This part joins a robot arm's foot to three switchable magnets of 3 kN, so that the arm can stand on steel work against 500 N m of tilt. From the arm's axis, the foot is 190 mm across with an open sole of 148 mm that must be shut to IP54; its 14 mm flange has four M8 clearance holes on a 170 mm circle at 45°, and 6 mm pin holes on a 172 mm circle at 0° and 180°. Each magnet is 68 mm across with four M6 threads on a 32 mm square and a 14 mm spindle that rises through to a lever. On its cart, M10 screws and posts with 16 mm pilots hold the base at 112 mm radius and 30°, 150° and 270°. It must stay within 170 mm of the axis and be light to carry; 200 a year.

I want a light, solid plate that also closes the foot, so I choose 20 mm 6061, cut by laser and anodised. Its solid centre shuts the sole, with an O-ring groove of 152 mm inner diameter between the opening and the foot's screws.

Three arms, 68 mm wide, carry the magnets midway between the cart's screws. Tilt needs 500 / (1.5 × 3) = 111 mm of radius. The countersunk M6 heads must also clear the foot's edge, which takes 117 mm. I use 127 mm, which holds 571 N m.

At the foot's edge an arm sees 3000 N × 32 mm on 68 × 20² / 6 = 4533 mm³, or 21 MPa. The thickness also gives M8 × 30 screws 16 mm of thread in aluminium.

Three 30 mm ears take the cart's M10 screws, with 16 mm seats milled underneath for the posts. The 16 mm spindle holes clear the magnets' spindles by 1 mm all round.

CAD program (FreeCAD, mm):

```python
"""Spider. Shuts the arm's foot from below, and carries it on three magnets. Off the cart they hold the arm with its torch at welding speeds; on the cart the dock screws take full payload and speed."""

import math
import FreeCAD as App
import Part
from FreeCAD import Vector

CLEAR = {2: 2.4, 2.5: 2.9, 3: 3.4, 4: 4.5, 5: 5.5, 6: 6.6, 8: 9, 10: 11}
SINK, SUNK = 2.24, 0.4  # ISO 10642 head in thread diameters, and how far it lies below the face
MAGNET_D = 68
MAGNET_R = 127
MAGNET_HOLES = 32
MAGNET_ANGLES = (90, 210, 330)
SPIDER_T, SPIDER_D, SPIDER_SPINDLE = 20, 200, 16
SOLE_SEAL = 152  # O-ring between the spider and the foot's open sole
DOCK_R = 112
DOCK_ANGLES = (30, 150, 270)
DOCK_EAR = 30
DOCK_M = 10
DOCK_PILOT = (16, 3)  # each post is centred in a seat of the cart's steel plate and one of the spider
CORD, SQUEEZE = 1.5, 0.3  # O-rings
PRESS = 0.03  # a pressed dowel's hole is reamed so much under size
PRESS_6 = 6 - PRESS
ARM_FOOT_PCD = 170
ARM_FOOT_DOWELS = 172
Z = Vector(0, 0, 1)


def ring(pcd, angles, z=0):
    """Points on a bolt circle: a count, or their angles."""
    angles = [360 * k / angles for k in range(angles)] if isinstance(angles, int) else angles
    return [Vector(pcd / 2 * math.cos(math.radians(a)), pcd / 2 * math.sin(math.radians(a)), z) for a in angles]


def grid(across, z=0):
    return [Vector(i * across[0] / 2, j * across[1] / 2, z) for i, j in ((-1, -1), (1, -1), (1, 1), (-1, 1))]


DIAGONAL = (45, 135, 225, 315)


def countersunk(m, depth):
    """A clearance hole down from z = 0 for an ISO 10642 head."""
    top, hole = SINK * m / 2, CLEAR[m] / 2
    head = top + SUNK - hole
    cone = Part.makeCone(hole, top + SUNK, head, Vector(0, 0, -head))
    return cone.fuse(Part.makeCylinder(hole, depth - head, Vector(0, 0, -depth)))


def cut(shape, tool, places):
    return shape.cut([tool.translated(p) for p in places])


def drill(shape, d, depth, places):
    """Plain holes down from each place."""
    return cut(shape, Part.makeCylinder(d / 2, depth, Vector(0, 0, -depth)), places)


MAGNET_SCREWS = [App.Rotation(Z, a).multVec(Vector(MAGNET_R, 0, 0) + p) for a in MAGNET_ANGLES for p in grid((MAGNET_HOLES, MAGNET_HOLES), SPIDER_T)]


def arc(a, b, c):
    return Part.Arc(a, b, c).toShape()


def line(a, b):
    return Part.LineSegment(a, b).toShape()


def spider_sheet():
    """A disc with round-ended arms, their roots filleted."""
    disc, fillet = SPIDER_D / 2, 12
    arms = [(a, MAGNET_R, MAGNET_D / 2) for a in MAGNET_ANGLES] + [(a, DOCK_R, DOCK_EAR / 2) for a in DOCK_ANGLES]
    edges, roots = [], []
    for angle, reach, half in sorted(arms):
        # right side of an arm along x: fillet centre, its ends and its middle
        centre = Vector(math.sqrt((disc + fillet) ** 2 - (half + fillet) ** 2), -half - fillet, 0)
        root = centre * (disc / (disc + fillet))
        side = Vector(centre.x, -half, 0)
        middle = centre + (root + side - centre * 2).normalize() * fillet
        right = [root, middle, side, Vector(reach, -half, 0)]
        left = [Vector(p.x, -p.y, 0) for p in reversed(right)]
        turn = App.Rotation(Z, angle)
        p = [turn.multVec(v) for v in right + [Vector(reach + half, 0, 0)] + left]
        edges.append([arc(p[0], p[1], p[2]), line(p[2], p[3]), arc(p[3], p[4], p[5]), line(p[5], p[6]), arc(p[6], p[7], p[8])])
        roots.append((p[0], p[8]))
    outline = []
    for k, arm in enumerate(edges):
        start, end = roots[k][1], roots[(k + 1) % len(roots)][0]
        outline += arm + [arc(start, (start + end).normalize() * disc, end)]
    return Part.Face(Part.Wire(outline))


spider = spider_sheet().extrude(Vector(0, 0, SPIDER_T))
spider = drill(spider, 8, SPIDER_T, ring(ARM_FOOT_PCD, DIAGONAL, SPIDER_T))
spider = drill(spider, PRESS_6, SPIDER_T, ring(ARM_FOOT_DOWELS, 2, SPIDER_T))
spider = drill(spider, CLEAR[DOCK_M], SPIDER_T, ring(2 * DOCK_R, DOCK_ANGLES, SPIDER_T))
spider = drill(spider, *DOCK_PILOT, ring(2 * DOCK_R, DOCK_ANGLES, DOCK_PILOT[1]))
groove = CORD - SQUEEZE
seat = Vector(0, 0, SPIDER_T - groove)
spider = spider.cut(Part.makeCylinder(SOLE_SEAL / 2 + 2, groove, seat).cut(Part.makeCylinder(SOLE_SEAL / 2, groove, seat)))
spider = cut(spider, countersunk(6, SPIDER_T), MAGNET_SCREWS)
spider = drill(spider, SPIDER_SPINDLE, SPIDER_T, ring(2 * MAGNET_R, MAGNET_ANGLES, SPIDER_T))

result = spider
Part.show(result)
```
